Hang a small circuit board under the aluminium deck of a robot, without new holes in the deck. 3,000 a year.

Datum: x = 0 on the inner face of the deck's side wall, z = 0 on the deck's underside, y = 0 through the fixing holes.

- The wall has two 3 mm holes at z = -10.5 and -27.5. Screws are M2.5 and go in from the outside; no tool reaches their inner ends later.
- The inside corner between wall and deck has a 2 mm radius.
- The board's upper face lies at z = -5. Its M2.5 fixings are at (26.5, 0), (9.5, 0) and (9.5, 12), screwed from below.
- A motor's end face stands at x = 33.5; what projects from it lies below z = -13.
- Plugs are pushed up into the board and pulled down again, with up to 20 N at (18, -8.5).

One strip of 2 mm 5052, laser-cut and folded once, reaches from the wall to all three board fixings. The top lies flat against the deck, so the deck itself takes the push when a plug goes in.

Pulling a plug out is the harder case. The 20 N acts 17 mm from the leg's middle and makes 340 N mm. At the upper screw hole, where 4.8 mm of the 9 mm width remains, that is 340 / 3.2 mm³ = 106 MPa. The plugs' 8.5 mm offset in y adds less than 10 MPa there, and the sheet yields at about 190 MPa.

The outside of the bend has a 4 mm radius and so clears the deck's 2 mm corner. The leg has two 4.2 mm holes for pressed-in nuts, because nobody can hold a loose nut there. Three more such holes in the top take pressed-in standoffs. The ends are rounded about the holes, and the part stops at x = 31, clear of the motor.

The part in CadQuery (millimetres):

```python
"""Bracket."""

import math

import cadquery as cq

SHEET = 2
BEND_R = 2  # one thickness, the least that 5052 bears
AXLE_DROP = 21
TAB_OUT = 38.5
TAB_IN = TAB_OUT - SHEET
SPARE_HOLES = [(-19, 8.5), (-19, -8.5), (-11, 0)]
BOARD_X = -18.5
BOARD_SCREW_X = 8.5
BOARD_SCREW_Y = 14.5
BOARD_SCREW_STEP = 12
BOARD_HOLES = [(-BOARD_SCREW_X, BOARD_SCREW_Y), (BOARD_SCREW_X, BOARD_SCREW_Y), (BOARD_SCREW_X, BOARD_SCREW_Y + BOARD_SCREW_STEP)]
BRACKET_W, BRACKET_CORNER = 9, 0.8
BRACKET_NUTS = [SHEET - AXLE_DROP + up for _, up in SPARE_HOLES[:2]]
STANDOFFS = [(TAB_IN + BOARD_X - x, y - BOARD_SCREW_Y) for x, y in BOARD_HOLES]
CLINCH_D = 4.2


def bracket_top():
    """The bracket's flat top, from where the bend ends: a bar, and an arm toward the rear."""
    (far, _), (near, _), (_, rear) = STANDOFFS
    half = BRACKET_W / 2
    return (
        cq.Workplane("XY")
        .moveTo(SHEET + BEND_R, -half)
        .lineTo(far, -half)
        .threePointArc((far + half, 0), (far, half))
        .lineTo(near + half, half)
        .lineTo(near + half, rear)
        .threePointArc((near, rear + half), (near - half, rear))
        .lineTo(near - half, half)
        .lineTo(SHEET + BEND_R, half)
        .close()
        .pushPoints(STANDOFFS)
        .circle(CLINCH_D / 2)
        .extrude(-SHEET)
        .edges(cq.selectors.NearestToPointSelector((near + half, half, -SHEET / 2)))
        .fillet(BRACKET_CORNER)
    )


def bracket_bend():
    """The quarter bend between the top and the leg."""
    outer = SHEET + BEND_R
    mid = math.sqrt(0.5)
    return (
        cq.Workplane("XZ")
        .moveTo(outer, 0)
        .threePointArc((outer - outer * mid, -outer + outer * mid), (0, -outer))
        .lineTo(SHEET, -outer)
        .threePointArc((outer - BEND_R * mid, -outer + BEND_R * mid), (outer, -SHEET))
        .close()
        .extrude(BRACKET_W / 2, both=True)
    )


def bracket_leg():
    """The leg on the tab, from where the bend ends; y is the bracket's z."""
    half = BRACKET_W / 2
    low = BRACKET_NUTS[1]
    return (
        cq.Workplane("YZ")
        .moveTo(-half, -SHEET - BEND_R)
        .lineTo(-half, low)
        .threePointArc((0, low - half), (half, low))
        .lineTo(half, -SHEET - BEND_R)
        .close()
        .pushPoints([(0, z) for z in BRACKET_NUTS])
        .circle(CLINCH_D / 2)
        .extrude(SHEET)
    )


result = bracket_top().union(bracket_bend()).union(bracket_leg())
```
